This is the top of a small outrunner motor's bell. It joins shaft, magnet ring and two propeller blades, and turns at up to 16,000 rpm. Heights are from the ring's top face, upward; mm.

- Steel ring: 23.5 outside, bore 21.7.
- 14 magnets lie in the ring, evenly spaced, each 3.9 wide, with their tops at −0.7. Something must space them during bonding.
- Shaft: 3 across, gripped by the cap; its head seats at 4.9.
- A shim over the upper bearing, 4.5 across, bears on the cap's underside at 1.1. The windings reach 0.7 and need air.
- Blades sit at 4.9 on two M2.5 screws, 13 apart, with 3.5 of thread. Each blade pulls outward with 150 N, about 2 above its seat.
- Thrust 4 N, torque 0.035 N m.
- 20,000 a year; dew.

The bores and faces must run true, so the cap is turned from 6061-T6 with spigot, recess and shaft hole in one chucking, then milled.

The shaft hole is 2.98 mm for a press fit. The spigot is 21.76 mm, a 0.06 mm press in the ring. Its edge has 14 notches, 4 mm wide and 1.2 mm deep; the magnets' tops locate in them, so no jig has to space them.

Milling leaves a bar 7 mm wide across the top. It is 3.8 mm thick down to the underside, so 3.5 mm of thread never reaches the windings. Two pulls of 150 N, some 3.9 mm above the bar's middle, bend it with 580 N mm. Beside the shaft hole, 4 mm of width remains, which gives about 70 MPa with the direct pull: low for this alloy.

Elsewhere the roof is 1 mm thick, with four windows that air the windings and save weight.

The model, in FreeCAD:

```python
"""Bell cap. Z is the shaft's axis, upward; the ring's top face, the brief's zero, lies at Z = 92.6 (RING_TOP)."""

import FreeCAD as App
import Part
from FreeCAD import Vector

BELL_D = 23.5
BELL_TOP = 94.7
BAR_TOP = 97.5
BAR_W = 7
SPOKE_W = 3.5
RING_BORE, RING_TOP, SPIGOT_H, RING_FIT, BELL_BORE, BELL_CEILING, WINDOW_R = 21.7, 92.6, 1.9, 0.06, 20.3, 93.7, 1.2
NOTCH_W, NOTCH_H = 4, 1.2  # a notch in the bell cap's spigot places each magnet
POLES = 14
MAGNET_T = 1.55
BEARING_BORE = 3
SHAFT_FIT = 0.02
BREAK = 0.2
PIVOT_X = 6.5
PIVOT_THREAD = (2.5, 0.45, 3.5)


def profile(*corners):
    """A flat face through (radius, height), to be revolved about Z."""
    points = [Vector(0, r, z) for r, z in corners]
    return Part.Face(Part.makePolygon(points + points[:1]))


def bell_windows():
    height = BELL_TOP - BELL_CEILING
    disc = Part.makeCylinder(BELL_BORE / 2, height, Vector(0, 0, BELL_CEILING))
    bar = Part.makeBox(BELL_D, BAR_W, height + 2, Vector(-BELL_D / 2, -BAR_W / 2, BELL_CEILING - 1))
    spoke = Part.makeBox(SPOKE_W, BELL_D, height + 2, Vector(-SPOKE_W / 2, -BELL_D / 2, BELL_CEILING - 1))
    windows = []
    for window in disc.cut(bar.fuse(spoke)).Solids:
        upright = [e for e in window.Edges if e.BoundBox.ZLength > height / 2]
        windows.append(window.makeFillet(WINDOW_R, upright))
    return windows


rim, spigot, hole, low = BELL_D / 2, (RING_BORE + RING_FIT) / 2, (BEARING_BORE - SHAFT_FIT) / 2, RING_TOP - SPIGOT_H

bell = profile((hole, BELL_CEILING), (BELL_BORE / 2, BELL_CEILING), (BELL_BORE / 2, low), (spigot - BREAK, low), (spigot, low + BREAK),
               (spigot, RING_TOP), (rim, RING_TOP), (rim, BAR_TOP), (hole + BREAK, BAR_TOP), (hole, BAR_TOP - BREAK))
bell = bell.revolve(Vector(0, 0, 0), Vector(0, 0, 1), 360)

# leaves the bar that carries the blades
for y in (BAR_W / 2, -BAR_W / 2 - BELL_D):
    bell = bell.cut(Part.makeBox(2 * BELL_D, BELL_D, BAR_TOP - BELL_TOP + 1, Vector(-BELL_D, y, BELL_TOP)))

for window in bell_windows():
    bell = bell.cut(window)

notch = Part.makeBox(2 * MAGNET_T, NOTCH_W, NOTCH_H, Vector(spigot - MAGNET_T, -NOTCH_W / 2, low))
for i in range(POLES):
    bell = bell.cut(notch.rotated(Vector(0, 0, 0), Vector(0, 0, 1), 90 + i * 360 / POLES))

for x in (PIVOT_X, -PIVOT_X):
    bell = bell.cut(Part.makeCylinder(PIVOT_THREAD[0] / 2, BAR_TOP - low + 1, Vector(x, 0, low)))

result = bell.removeSplitter()
Part.show(result)
```
